This part carries 70 kg, and up to 2,070 N along the travel, past a fixed cover. z from the bed, x from the centre plane, y from the part's middle.

- Four guide blocks, tops at z = 46, centres x = ±38, y = ±37, each with M4 on a 26 square. Their ends reach y = ±67.7. The motor-side pair's outer face, x = 55, is the reference.
- Nut bracket: top z = 54, 40 wide. M5 at x = ±15, y = 28 and 45; 5 mm pin at x = -12, y = 36.5.
- Cover: 110 wide, underside z = 71, sloping from x = ±39.5 down to z = 63 at x = ±53, side lips down to 61. Body walls: x = ±58 to ±67.5, top z = 47, with a 3 mm 45° chamfer on the inner top edge.
- Load face z = 77: M6 at x = ±62, y = ±67; 5 mm pins at x = ±62, y = 0.
- The nut's grease shank, 6 thick, rises at 22.5° to the motor side from x = 0, z = 33, y = 0.
- Sensor flag: M4 on the motor side, z = 62, y = -46 and -22.

End bumpers, 20 across, strike its ends at z = 56: x = ±36 on the -y end, x = ±41 on the +y end. 600 yearly.

The load face is above the cover and the blocks are under it, so the part is a wide U that passes beneath. Two bars, 11 mm wide, rise beside the cover with 1.5 mm clearance. The middle tops out at 68 mm, 3 mm under it.

That is one constant section: a 6063-T6 extrusion, sawn to length, milled on the pads, shoulder, bracket seat and bar tops, and anodised. At 146 mm long it covers the blocks by 5.3 mm at each end, which keeps their plastic caps back from a bumper that bulges below z = 46 as it is squashed. The bumpers meet solid aluminium, but for the upper outer edge of the +y pair: under a tenth of each face hangs past the sloped flank.

On the motor side a shoulder reaches 3 mm down against the blocks' reference face and squares the carriage to that rail. The other side is free, so the rails don't fight.

The bracket's pin enters a crosswise slot. It takes thrust but lets the bracket settle sideways onto the screw's line. A 12 mm wide slot and an 8 mm hole through the bar let the grease shank out under the load. Load threads are 12 mm deep.

The model, in CadQuery:

```python
"""Carriage. A wide U that passes under the cover; its two bars carry the load."""

import math
import cadquery as cq

PITCH = {3: 0.5, 4: 0.7, 5: 0.8, 6: 1}
CLEAR = {3: 3.4, 4: 4.5, 5: 5.5, 6: 6.6}
HEAD_ROOM = {3: 6.5, 4: 8, 5: 9.5, 6: 11}
DRILL_ANGLE = 140
LEAD_IN = 0.5
SIDE_TAP = (4, 6.5)
LOAD_TAP = (6, 12)


def both(x, others):
    """Places to the left and right of the centre plane."""
    return [(side * x, v) for side in (-1, 1) for v in others]


def square(half, u=0, v=0):
    """The corners of a square hole pattern."""
    return [(u + a * half, v + b * half) for a, b in ((-1, -1), (1, -1), (1, 1), (-1, 1))]


WIDTH = 135
HALF = WIDTH / 2
AXIS_Z = 33  # height of ball screw and motor
SEAT_Z = 18
SHOULDER_H = 3
RAIL_X = 38
BLOCK_W = 34
BLOCK_H = 28
BLOCK_HOLES = 26
BLOCKS = both(RAIL_X, (-37, 37))
PAD_Z = SEAT_Z + BLOCK_H
CARRIAGE_L = 146
BAR_W, BAR_Z = 11, (48.5, 77)
BAR_X = HALF - BAR_W / 2
LOAD_TAPS, LOAD_DOWELS = both(BAR_X, (-67, 67)), both(BAR_X, [0])
RELIEFS, RELIEF_L, RELIEF_W, RELIEF_DEPTH = both(BAR_X, (-33, 33)), 55, 6.5, 1.5
VALLEY_X, VALLEY_Z, CROWN_X, CROWN_Z, CHANNEL_X, CHANNEL_Z = 46.5, 59.5, 39, 68, 21.5, 54
BLOCK_DATUM_X = RAIL_X + BLOCK_W / 2  # reference side of the master rail's blocks
BLOCK_SCREWS = [p for x, y in BLOCKS for p in square(BLOCK_HOLES / 2, x, y)]
INNER_SCREWS = [p for p in BLOCK_SCREWS if abs(p[0]) < RAIL_X]
OUTER_SCREWS = [p for p in BLOCK_SCREWS if abs(p[0]) > RAIL_X]
INNER_HEAD_Z, OUTER_HEAD_Z = 61.7, 53.7
GREASE_SLOT, GREASE_SLOT_W = (22, 50), 12  # the shank of the nut's nipple crosses the carriage in it
GREASE_HOLE_D, GREASE_HOLE_REACH = 8, (54, 76)  # on through the bar on the motor side; from and to, off the screw's axis
NUT_FLANGE_T = 10
NUT_PORT_ANGLE = 22.5
BRACKET_TAPS, BRACKET_DOWEL = both(15, (23, 40)), (-12, 31.5)
BRACKET_Y = NUT_FLANGE_T / 2  # from the carriage's middle
THRUST_DOWEL, *BRACKET_SCREWS = [(x, y + BRACKET_Y) for x, y in (BRACKET_DOWEL, *BRACKET_TAPS)]
DOWEL_D, DOWEL_L, DOWEL_SLOT, DOWEL_LEAD_IN = 5, 12, 2, 0.3
DOWEL_SLOT_W = DOWEL_D + 0.04
DOWEL_ROOM = DOWEL_L / 2 + 1
LOAD_DOWEL_DEPTH = 10
FLAG_Y = -34
FLAG_HOLES = both(12, [62])
FLAG_SCREWS = [(FLAG_Y + y, z) for y, z in FLAG_HOLES]


def level(z):
    """A horizontal workplane at that height."""
    return cq.Workplane("XY", origin=(0, 0, z))


def mirrored(half):
    """A whole section from its right half, counter-clockwise."""
    return half + [(-c[0], *c[1:]) for c in reversed(half)]


def point_of(d):
    return d / 2 / math.tan(math.radians(DRILL_ANGLE / 2))


def tap_drill(m):
    return round(m - PITCH[m], 1)


def ream_drill(d):
    return round(d - 0.2, 1)


def drill_depth(m, thread):
    return thread + math.ceil(5 * PITCH[m]) / 2


def stepped_hole(d, depth, drill, drilled, lead_in=0):
    mouth = [(d / 2 + lead_in, 0), (d / 2, -lead_in)] if lead_in else [(d / 2, 0)]
    return (
        cq.Workplane("XZ")
        .polyline([(0, 0), *mouth, (d / 2, -depth), (drill / 2, -depth), (drill / 2, -drilled), (0, -drilled - point_of(drill))])
        .close()
        .revolve(360, (0, 0, 0), (0, 1, 0))
        .val()
    )


def tapped(places, m, thread):
    """Blind tapped holes in the piece being built."""
    hole = stepped_hole(m, thread, tap_drill(m), drill_depth(m, thread))
    return places.cutEach(lambda loc: hole.moved(loc), True)


def reamed(places, d, depth):
    """Blind reamed dowel holes."""
    hole = stepped_hole(d, depth, ream_drill(d), depth + 1, DOWEL_LEAD_IN)
    return places.cutEach(lambda loc: hole.moved(loc), True)


def carriage_section():
    """On the motor side a shoulder reaches down beside the master rail's blocks."""
    datum, low, inner, top = BLOCK_DATUM_X, PAD_Z - SHOULDER_H, HALF - BAR_W, BAR_Z[1]
    channel = [(CHANNEL_X, CHANNEL_Z), (CHANNEL_X, PAD_Z)]
    plain = [(datum + 0.5, PAD_Z), (datum + 0.5, BAR_Z[0], 1)]
    shoulder = [(datum, PAD_Z), (datum, low + LEAD_IN), (datum + LEAD_IN, low), (datum + 2, low, 0.5),
                (datum + 2, low + 1.5, 1), (datum + 6, BAR_Z[0], 1)]
    bar = [(HALF, BAR_Z[0], 1), (HALF, top - 0.8), (HALF - 0.8, top), (inner + 0.8, top), (inner, top - 0.8),
           (inner, VALLEY_Z, 1), (VALLEY_X, VALLEY_Z, 1), (CROWN_X, CROWN_Z, 3)]
    left = channel + plain + bar
    return channel + shoulder + bar + mirrored(left)[len(left):]


def grease_way(reach):
    """A workplane across the axis of the nut's grease port, so far from the screw."""
    angle = math.radians(90 - NUT_PORT_ANGLE)
    x, z = math.sin(angle), math.cos(angle)
    return cq.Workplane(cq.Plane(origin=(reach * x, 0, AXIS_Z + reach * z), xDir=(0, 1, 0), normal=(x, 0, z)))


# corners are (x, z) or (x, z, radius)
section = carriage_section()
carriage = (
    cq.Workplane("XZ", origin=(0, CARRIAGE_L / 2, 0))
    .polyline([c[:2] for c in section])
    .close()
    .extrude(CARRIAGE_L)
)
for r in sorted({c[2] for c in section if len(c) > 2}):
    rounded = [c[:2] for c in section if c[2:] == (r,)]
    carriage = (
        carriage.edges("|Y")
        .filter(lambda e: any(math.dist(c, (e.Center().x, e.Center().z)) < 1e-3 for c in rounded))
        .fillet(r)
    )

carriage = (
    carriage.copyWorkplane(level(BAR_Z[1]))
    .pushPoints(RELIEFS)
    .slot2D(RELIEF_L, RELIEF_W, 90)
    .cutBlind(-RELIEF_DEPTH)
)
carriage = tapped(carriage.copyWorkplane(level(BAR_Z[1])).pushPoints(LOAD_TAPS), *LOAD_TAP)
carriage = reamed(carriage.copyWorkplane(level(BAR_Z[1])).pushPoints(LOAD_DOWELS), DOWEL_D, LOAD_DOWEL_DEPTH)
carriage = (
    carriage.copyWorkplane(level(CROWN_Z))
    .pushPoints(INNER_SCREWS)
    .cboreHole(CLEAR[4], HEAD_ROOM[4], CROWN_Z - INNER_HEAD_Z, CROWN_Z - PAD_Z)
    .copyWorkplane(level(VALLEY_Z))
    .pushPoints(OUTER_SCREWS)
    .cboreHole(CLEAR[4], HEAD_ROOM[4], VALLEY_Z - OUTER_HEAD_Z, VALLEY_Z - PAD_Z)
    .copyWorkplane(level(CROWN_Z))
    .pushPoints(BRACKET_SCREWS)
    .cboreHole(CLEAR[5], HEAD_ROOM[5], CROWN_Z - INNER_HEAD_Z, CROWN_Z - CHANNEL_Z)
)

# Dowel slot across the module: it takes the thrust and leaves the piece free sideways.
mouth_w = DOWEL_SLOT_W + 2 * DOWEL_LEAD_IN
carriage = (
    carriage.copyWorkplane(level(CHANNEL_Z))
    .pushPoints([THRUST_DOWEL])
    .slot2D(DOWEL_SLOT + mouth_w, mouth_w)
    .cutBlind(DOWEL_LEAD_IN, taper=45)
    .copyWorkplane(level(CHANNEL_Z))
    .pushPoints([THRUST_DOWEL])
    .slot2D(DOWEL_SLOT + DOWEL_SLOT_W, DOWEL_SLOT_W)
    .cutBlind(DOWEL_ROOM)
)

carriage = (
    carriage.copyWorkplane(level(CROWN_Z))
    .pushPoints([(sum(GREASE_SLOT) / 2, 0)])
    .slot2D(GREASE_SLOT[1] - GREASE_SLOT[0] + GREASE_SLOT_W, GREASE_SLOT_W)
    .cutBlind(PAD_Z - SHOULDER_H - CROWN_Z)
    .copyWorkplane(grease_way(GREASE_HOLE_REACH[1]))
    .circle(GREASE_HOLE_D / 2)
    .cutBlind(GREASE_HOLE_REACH[0] - GREASE_HOLE_REACH[1])
)
carriage = tapped(
    carriage.copyWorkplane(cq.Workplane("YZ", origin=(HALF, 0, 0))).pushPoints(FLAG_SCREWS), *SIDE_TAP
)

result = carriage
```
